A vacuum port's flange end has to stand off from the chamber wall, and this piece joins the two and forms the vacuum wall between them. Positions run from the flange's bolting face.

- Flange end: a socket 40.2 mm across with a 0.2 mm corner radius, its shoulder at 5 mm and its mouth at 7 mm. The bore ahead of the shoulder is 37 mm. The joint must be leak-tight, without a crevice on the vacuum side.
- Chamber end: butt-welded to a port prepared for 40 mm outside diameter, no further out than 65 mm.
- A loose ring with a 40.8 mm opening turns and slides on the outside and goes on over the chamber end. Its back sits at 12.7 mm, and bolts need 40 mm clear behind it.
- Load: 400 N sideways at the bolting face.
- Ultra-high vacuum inside, air outside, bakes at 450 °C.
- Quantity: 1,500 a year.

Bolt room puts the chamber end at 52.7 mm or more, and the limit is 65 mm. I choose 57.5 mm, so the piece is 52.5 mm long and leaves 44.8 mm behind the ring.

Drawn 304L tube of 40 × 1.5 mm already fits the socket, the chamber port and the ring, and its 37 mm bore runs flush with the flange's. Nothing needs boring: the lathe parts it off and faces both ends square, and it is then polished and cleaned. The side load gives 400 N × 57.5 mm = 23 N·m at the chamber, or 14 MPa on a section modulus of 1,683 mm³, so the load needs no thicker wall.

The flange joint is a TIG seam from inside without filler. For that the bore's edge at the socket end stays sharp, as a chamfer there would leave a groove. The other edges are broken 0.2 mm, which at the socket end clears the corner radius.

CAD program (FreeCAD, mm):

```python
"""Tube. Length of drawn tube, its socket end on z = 0; there the bore's edge stays square for the seam."""

import FreeCAD as App
import Part
from FreeCAD import Vector

SEAT_DEPTH = 7  # the socket's mouth, from the flange's bolting face
OVERALL_H = 57.5
TUBE_D = 40
TUBE_WALL = 1.5
BORE_D = TUBE_D - 2 * TUBE_WALL
EDGE_BREAK = 0.2
SOCKET_DEPTH = 2
TUBE_Z = SEAT_DEPTH - SOCKET_DEPTH
TUBE_L = OVERALL_H - TUBE_Z


def circle_edge(piece, diameter, z):
    """The round edge of that diameter at height z."""
    circles = [e for e in piece.Edges if isinstance(e.Curve, Part.Circle)]
    return next(e for e in circles if abs(2 * e.Curve.Radius - diameter) + abs(e.Curve.Center.z - z) < 0.001)


tube = Part.makeCylinder(TUBE_D / 2, TUBE_L).cut(Part.makeCylinder(BORE_D / 2, TUBE_L))
seam_edge = circle_edge(tube, BORE_D, 0)
tube = tube.makeChamfer(
    EDGE_BREAK,
    [e for e in tube.Edges if isinstance(e.Curve, Part.Circle) and not e.isSame(seam_edge)],
)

result = tube
Part.show(result)
```
